- Connects two neighbouring tabs to select a mode. Fitters pull it off and push it on by hand, and it must stay on under engine vibration.
- Datum: midway between the tabs, at their seat.
- Tabs: 6.3 x 0.8 mm, 8 mm high, centred 2.5 mm either side of the datum, face to face. Each is split by a 0.7 mm slit into two prongs. The last 1 mm tapers to a 0.4 mm tip.
- The next tabs stand 7.5 mm from the datum; a second link may be centred 10 mm away and must not touch.
- Current is about 1 mA.
- 32 mm of height is free above the datum. Air is damp.
- 60,000 a year, three to a unit.

It has to spring again and again, so the strip is phosphor bronze, 0.3 mm thick, nickel plated for a clean contact at 1 mA. One piece forms the bridge and both receptacles, with no joint to work loose.

The legs stand between the tabs, 4.2 mm over their outer faces, which is just the space there. From each leg the strip wraps round the tab's edges and rolls back, so that two edges press on the far face. They land 1.85 mm either side of the centre, on the prongs and clear of the slit. The die overbends the rolls so that they close past 0.8 mm when free. I estimate a pull-off force of about 40 N, to be measured.

The receptacles are 7.6 mm long and the bridge tops out at 11.8 mm, which leaves something to grip above the tabs. Overall width is 8.8 mm, so a second link 10 mm away clears it by 1.2 mm.

CAD program (FreeCAD, mm):

```python
"""Link. A bridge with a 6.3 receptacle on each leg; the rolled edges press the tab against the leg."""

import math

import FreeCAD as App
import Part
from FreeCAD import Vector

TAB_PITCH = 5
TAB_T = 0.8
LINK_T, LINK_W, LINK_H, LINK_R, SOCKET_L = 0.3, 4.8, 11.8, 0.9, 7.6
LINK_LEG = LINK_H - LINK_R - LINK_T
LINK_FOLDS = [LINK_LEG, (-90, LINK_R), TAB_PITCH - TAB_T - 2 * (LINK_R + LINK_T), (-90, LINK_R), LINK_LEG]
SOCKET_BACK, SOCKET_R, SOCKET_WALL, ROLL_R = 3, 0.6, 0.6, 0.8
SOCKET_FOLDS = [SOCKET_BACK, (-90, SOCKET_R), SOCKET_WALL, (-180, ROLL_R), SOCKET_R + SOCKET_WALL - TAB_T]

O, X, Y, Z = Vector(0, 0, 0), Vector(1, 0, 0), Vector(0, 1, 0), Vector(0, 0, 1)


def strip(start, heading, folds, thickness):
    """Section of a bent strip. Its middle line runs through flats and bends (angle to the left, inside radius)."""

    def sides():
        across = Vector(-way.y, way.x, 0) * (thickness / 2)
        return at + across, at - across

    at, way = Vector(*start), App.Rotation(Z, heading).multVec(X)
    first = Part.makeLine(*sides())
    left, right = [], []
    for fold in folds:
        if isinstance(fold, tuple):
            angle, radius = fold
            to_centre = math.copysign(radius + thickness / 2, angle)
            centre = at + Vector(-way.y, way.x, 0) * to_centre
            half, full = App.Rotation(Z, angle / 2), App.Rotation(Z, angle)
            for edges, p in zip((left, right), sides()):
                arm = p - centre
                arc = Part.Arc(p, centre + half.multVec(arm), centre + full.multVec(arm))
                edges.append(arc.toShape())
            at, way = centre + full.multVec(at - centre), full.multVec(way)
        else:
            for edges, p in zip((left, right), sides()):
                edges.append(Part.makeLine(p, p + way * fold))
            at = at + way * fold
    last = Part.makeLine(*sides())
    return Part.Face(Part.Wire(left + [last] + right[::-1] + [first]))


leg = (TAB_PITCH - TAB_T - LINK_T) / 2
section = strip((-leg, 0, 0), 90, LINK_FOLDS, LINK_T).rotated(O, X, 90)
link = section.translated(Vector(0, -LINK_W / 2, 0)).extrude(Vector(0, LINK_W, 0))

roll = strip((leg, 0, 0), 90, SOCKET_FOLDS, LINK_T).extrude(Vector(0, 0, SOCKET_L))
rolls = [roll, roll.mirror(O, Y)]
rolls += [r.mirror(O, X) for r in rolls]

result = link.multiFuse(rolls).removeSplitter()
Part.show(result)
```
